A rack that slides 4 mm each way, and 4.5 mm to its buffers, needs a target so that an inductive sensor can tell at switch-on which side of mid stroke it is on. Take the rack's left M3 screw as datum: the second screw is 47 mm to the right on the same line, two fixed 4 mm pins stick out through the rack at 22.5 and 32.5 mm on that line, and the sensor, 6.5 mm across with a range of 1.5 mm, looks at the rack from a point 9.5 mm above the datum at mid stroke. The sensor can be slid up to whatever gap is wanted; saline may drip, and three are made a year.

The target needs a single edge that crosses the sensor's axis at mid stroke. At 4 mm to one side, the 3.25 mm sensor radius is then fully covered. At 4 mm to the other side it is fully clear. Either way 0.75 mm is left over.

I laser-cut it from 1.5 mm stainless steel 430. That grade is magnetic, so the sensor keeps its range, and it stands the odd drip.

The flag is 12 mm wide from its edge and reaches 14 mm above the screw line, so it covers the whole sensor face. The foot at the datum screw stops 4.5 mm above the line, 1.75 mm below the sensor's rim.

Both rack screws hold the flag, which fixes its angle. Between them it arches over the pins with 1.5 mm to spare, and the legs stand far enough away for the full travel.

The model, in CadQuery:

```python
"""Home flag. Lies under both screws of the rack, and bridges the pins.

The origin is the axis of the wheel that drives the rack: at mid stroke, 40 to the right of the datum screw and 20.5 below it."""

import cadquery as cq

CLEAR_M3 = 3.4
MODULE = 0.8
WHEEL_TEETH = 30
WHEEL_R = MODULE * WHEEL_TEETH / 2
RACK_LINE = 8.5
RACK_HOLES = (-40, 7)
PIN_D = 4
SENSOR_AT = (-40, 30)
FLAG_T, FLAG_W, FLAG_LUG, FLAG_BRIDGE, FLAG_CLEAR = 1.5, 12, 4.5, 4, 1.5
SCREW_WAYS = [(x, side * (WHEEL_R + RACK_LINE)) for side in (1, -1) for x in RACK_HOLES]  # this rack's two screws, then those of a second rack below the wheel

(far, line), (near, _), (edge, eye) = *SCREW_WAYS[:2], SENSOR_AT
low, high, top, arch = line - FLAG_LUG, line + FLAG_LUG, eye + FLAG_LUG, line + PIN_D / 2 + FLAG_CLEAR
outline = [
    (far - FLAG_LUG, low), (far + FLAG_LUG, low), (far + FLAG_LUG, arch), (near - FLAG_LUG, arch), (near - FLAG_LUG, low), (near + FLAG_LUG, low),
    (near + FLAG_LUG, arch + FLAG_BRIDGE), (edge + FLAG_W, arch + FLAG_BRIDGE), (edge + FLAG_W, top), (edge, top), (edge, high), (far - FLAG_LUG, high),
]
flag = (
    cq.Workplane("XY")
    .polyline(outline)
    .close()
    .extrude(FLAG_T)
    .edges("|Z")
    .fillet(1)
    .faces(">Z")
    .workplane(origin=(0, 0, FLAG_T))
    .pushPoints(SCREW_WAYS[:2])
    .hole(CLEAR_M3)
)

result = flag
```
